We need 300 pistons a year for the air cylinder that releases a spindle's tool. Air at 6 bar drives the piston down 13.5 mm; springs, helped by air, bring it back.

Heights count up from the spindle's nose face, with the piston at home. The cylinder's bore is 110. The lid's flat face at 418 is the upper stop, the cylinder's floor at 382.5 the lower.

The steel rod comes up through the middle: 30 across to a shoulder at 396, M24 x 1.5 up to 417, then 22. It is guided above and below with 0.04 of play. No air may pass between rod and piston.

Eight springs, 16 across, stand on a 76 mm circle, the first at 22.5 degrees, and reach up to 411. Release air enters through a 6 mm hole in the lid, 47 from the axis. Return air comes through a 4 mm hole in the cylinder's wall, centred at 386.

At 6 bar the piston pushes with 0.6 x π/4 x (110² - 22²) = 5.47 kN. It passes at most this to the rod's shoulder, where the contact ring between the chamfers is 168 mm²: 33 MPa, which 6061-T6 carries. The thread then only has to bring the rod back up, and thread lock seals it.

Both stops are bosses 44 across. The upper one is 2 high, so release air spreads over the face at once instead of acting on a 6 mm spot. The lower one is 3 high and keeps the rim at 385.5 at the bottom, where the return hole is still partly open.

The rim is 109.8, 0.1 clear all round. The rod has only 0.02 a side, so it does the guiding and the aluminium does not rub. One groove, with a floor of 104, takes a 3.5 O-ring.

The spring pockets are 17 across and end at 411, with 5 mm of metal above. Two 6 mm holes on top take the spanner. All of it is turned, drilled and milled from bar. The pockets need an end mill for their flat floors: a 17 mm drill that is full width up to 411 has a 118 degree point 5.1 long, which would break through the top and let air past. Any drilling before that must keep its point below 411.

The model, in build123d:

```python
"""Piston."""

from math import cos, radians, sin
from typing import NamedTuple
from build123d import *

UP, DOWN = (0, 0, 1), (0, 0, -1)
EDGE = 0.5  # break on turned edges


class Turned(NamedTuple):
    """A round body: outlines as (diameter, z) from below, grooves as (floor diameter, from z, to z)."""
    outside: list
    inside: list
    grooves: list = []
    recesses: list = []


class Holes(NamedTuple):
    """Like holes: their mouths and their way in. With a pitch they are tapped; sink is a counterbore (d, depth)."""
    what: str
    at: list
    way: tuple
    d: float
    depth: float
    pitch: float = 0
    sink: tuple = ()
    through: bool = False
    reamed: bool = False
    flat: bool = False


def steps(z, *lengths):
    """The outline of stepped diameters from height z, each given as (diameter, up to z)."""
    points = []
    for d, top in lengths:
        points += [(d, z), (d, top)]
        z = top
    return points


def polar(r, angle, z=0):
    return (r * cos(radians(angle)), r * sin(radians(angle)), z)


def circle_of(r, angles, z):
    return [polar(r, a, z) for a in angles]


def lifted(places, z):
    return [(p[0], p[1], z) for p in places]


RETURN_R = 38
RETURN_D = 16
RETURN_SEAT_Z = 368
RETURN_H = 43
CYLINDER_D = 110
PISTON_Z = 396
PISTON_TOP = 418
PISTON_SEAL_Z = 407


def seal_groove(floor, z, cord):
    return (floor, z - 0.65 * cord, z + 0.65 * cord)


RETURN_SPRINGS = circle_of(RETURN_R, [22.5 + 45 * k for k in range(8)], RETURN_SEAT_Z)
PISTON = Turned(steps(PISTON_Z, (44, PISTON_Z + 3), (CYLINDER_D - 0.2, PISTON_TOP - 2), (44, PISTON_TOP)), steps(PISTON_Z, (24, PISTON_TOP)), [seal_groove(CYLINDER_D - 6, PISTON_SEAL_Z, 3.5)])
PISTON_HOLES = [
    Holes("spanner holes", circle_of(35, (0, 180), PISTON_TOP - 2), DOWN, 6, 6),
    Holes("spring pockets", lifted(RETURN_SPRINGS, PISTON_Z), UP, RETURN_D + 1, RETURN_SEAT_Z + RETURN_H - PISTON_Z, flat=True)]


def broken(body, inner=False, edge=EDGE):
    """One outline of a turned body as (radius, z), its square outer corners chamfered."""
    line, other = (body.inside, body.outside) if inner else (body.outside, body.inside)
    points = [Vector(d / 2, z) for d, z in [other[0], *line, other[-1]]]
    result = []
    for before, corner, after in zip(points, points[1:], points[2:]):
        a, b = corner - before, after - corner
        if min(a.length, b.length) > (4.1 if inner else 1.9) * edge and a.normalized().cross(b.normalized()).Z * (-1 if inner else 1) > 0.99:
            result += [corner - a.normalized() * edge, corner + b.normalized() * edge]
        else:
            result.append(corner)
    return [(p.X, p.Y) for p in result]


def revolved(body, edge=EDGE):
    with BuildPart() as part:
        with BuildSketch(Plane.XZ):
            Polygon(*broken(body, False, edge), *broken(body, True, edge)[::-1], align=None)
            for d, low, high in body.grooves:
                with Locations((d / 2, low)):
                    Rectangle(10, high - low, align=Align.MIN, mode=Mode.SUBTRACT)
            for d, low, high in body.recesses:
                with Locations((0, low)):
                    Rectangle(d / 2, high - low, align=Align.MIN, mode=Mode.SUBTRACT)
        revolve(axis=Axis.Z)
    return part.part


def drill(table):
    """Cuts a table of holes into the part that is being built; a blind thread has three pitches of core hole under it."""
    for h in table:
        sizes = [(h.d, h.depth)] + [h.sink] * bool(h.sink)
        if h.pitch and not h.through:
            sizes.append((h.d - h.pitch, h.depth + 3 * h.pitch))
        with Locations(*[Plane(p, z_dir=h.way) for p in h.at]):
            for d, depth in sizes:
                Cylinder(d / 2, depth, align=(Align.CENTER, Align.CENTER, Align.MIN), mode=Mode.SUBTRACT)


body = PISTON
table = PISTON_HOLES

with BuildPart() as part:
    add(revolved(body))
    drill(table)

result = part.part
```
